The top of a small electronic toy block needs a coloured face that tells a child which block it is. It also has to hide the gap round the optics that look out through the deck.

Sizes from the middle of the deck:
- The recess is 36.6 square with corner radii of 8.3, and its rim stands 0.8 above the deck.
- On each y side the rim has a tab that reaches 1.2 inward. It is 14 long at its tip, with sides at 45°.
- The deck has a slot 7.2 wide in x and 13 long in y. Through it stands a holder made of two joined cylinders, each 6.2 across, at y = ±2.9.
- Fingers rub and scratch at it every day, indoors.
- One per kit, 50,000 kits a year.

A child's nail will look for an edge to lift. The face is therefore a film of only 0.15, which lies 0.65 below the rim. Polycarbonate is tough at that thickness and can be printed on its back, where rubbing doesn't reach the colour.

The outline follows the recess with 0.1 of play all round, notches for the two tabs included. These also keep the film from being stuck on a quarter turn out.

The opening is two circles of 6.3, joined in the middle. It leaves 0.05 round the holder and covers the rest of the deck's slot, some 0.4 on each side, so no crumbs fall in. A flat shape like this is die-cut in one stroke; moulding so thin a sheet would gain nothing.

CAD program (build123d, mm):

```python
"""Sensor panel."""

from functools import cache
from build123d import *

PITCH = 20  # stud to stud, and the height of a brick
HALF = PITCH / 2
PLAY = 0.2  # a brick is so much smaller than its place on the grid
CORNER = HALF - PLAY / 2
FACE = PITCH - PLAY / 2  # middle of a 2 x 2 brick to its side
RIM = 1.6
RIM_TAB = (14, 1.2)  # long, wide
PANEL_T = 0.15
PANEL_PLAY = 0.1
OPTIC_PITCH = 5.8
HOLDER_D = 6.2


@cache
def outline(nx, ny, inset=0.0):
    """Plan of a block of nx by ny studs."""
    long, wide = nx * PITCH - PLAY - 2 * inset, ny * PITCH - PLAY - 2 * inset
    with BuildSketch() as plan:
        if nx == ny == 1:
            Circle(wide / 2)
        elif min(nx, ny) == 1:
            SlotOverall(max(long, wide), min(long, wide), rotation=90 * (ny > nx))
        else:
            RectangleRounded(long, wide, CORNER - inset)
    return plan.sketch


def panel_outline(gap=0.0):
    """Plan of the recess in a module's top, with the rim's two tabs."""
    long, wide = RIM_TAB
    inside = FACE - RIM
    with BuildSketch() as plan:
        add(outline(2, 2, RIM + gap))
        with PolarLocations(inside - gap, 2, 90):
            Trapezoid(long + 4 * wide + gap, 2 * wide, 45, rotation=90, mode=Mode.SUBTRACT)
    return plan.sketch


def optics_outline(d):
    with BuildSketch() as plan:
        with GridLocations(0, OPTIC_PITCH, 1, 2):
            Circle(d / 2)
        Rectangle(d / 2, OPTIC_PITCH)
    return plan.sketch


opening = optics_outline(HOLDER_D + PANEL_PLAY)

with BuildPart() as part:
    with BuildSketch():
        add(panel_outline(PANEL_PLAY))
        if opening:
            add(opening, mode=Mode.SUBTRACT)
    extrude(amount=PANEL_T)

result = part.part
```
